Design the pivot pin that holds a jack's arm in its foot for good.

- The foot's two walls are 2.5 mm thick and 45.2 mm apart over their outer faces. One has a 10.1 mm hole, the other an 8.1 mm hole in line with it.
- Between them sits the arm, 39.6 mm wide, with a 10.2 mm hole in each of its walls.
- The arm must swing freely through 50 degrees after assembly, so the foot's walls may not be drawn in against it.
- The arm pushes across the pin with up to 12.4 kN, shared by the two ends.
- The pin goes in from one side and must never come out.
- Exposed to road water.
- 400,000 a year.

A shouldered rivet holds the joint permanently and keeps it free. The 10 mm shank passes the first wall and the arm, and ends in a shoulder 42.7 mm from the head, at the inner face of the far wall. Only an 8 mm tail goes through that wall. When the tail is upset to a 12 mm head, it clamps the wall against the shoulder and not against the arm, which keeps its 0.3 mm each side.

The tail is the weakest section: 6.2 kN / 50 mm² = 123 MPa shear. The first head is 14 mm across and 3 mm high. A 0.4 mm lead-in at the shoulder helps the shank into the holes.

C10C cold-heading steel is soft enough to upset at assembly. The rivet is headed in two blows, so the shape has no undercuts until it is set: its tail is then a plain 8 mm pin about 7.6 mm long, of which 5.1 mm goes into the second head. The model shows the rivet as set. It is painted black.

The model, in CadQuery:

```python
"""Foot rivet, as set in the foot."""

import cadquery as cq

GAP = 0.3
LOWER_T = 3
FOOT_T = 2.5
UPPER_W = 33  # the jack's upper arm, which fits between the walls of the lower arm that this rivet holds
LOWER_W = UPPER_W + 2 * (GAP + LOWER_T)
FOOT_W = LOWER_W + 2 * (GAP + FOOT_T)
RIVET_HEAD = (14, 3, 2)
RIVET_D, TAIL_D, TAIL_HEAD, LEAD_IN = 10, 8, (12, 2.5, 2), 0.4


def rivet(width, wall):
    """Along +z from under the head; the shoulder keeps the bracket's walls off the arm."""
    head_d, height, edge = RIVET_HEAD
    tail_head_d, tail_height, tail_edge = TAIL_HEAD
    shoulder = width - wall

    # head
    body = cq.Workplane("XY").circle(head_d / 2).extrude(-height)
    body = body.faces("<Z").edges().fillet(edge)

    # shank, up to the shoulder
    body = body.faces(">Z").workplane().circle(RIVET_D / 2).extrude(shoulder)
    body = body.faces(">Z").edges().fillet(LEAD_IN)
    r = RIVET_D / 2 + 0.5
    root = cq.selectors.BoxSelector((-r, -r, -0.1), (r, r, 0.1), boundingbox=True)
    body = body.edges(root).fillet(0.2)

    # tail and its upset end
    body = body.faces(">Z").workplane().circle(TAIL_D / 2).extrude(wall)
    body = body.faces(">Z").workplane().circle(tail_head_d / 2).extrude(tail_height)
    return body.faces(">Z").edges().fillet(tail_edge)


result = rivet(FOOT_W, FOOT_T)
```
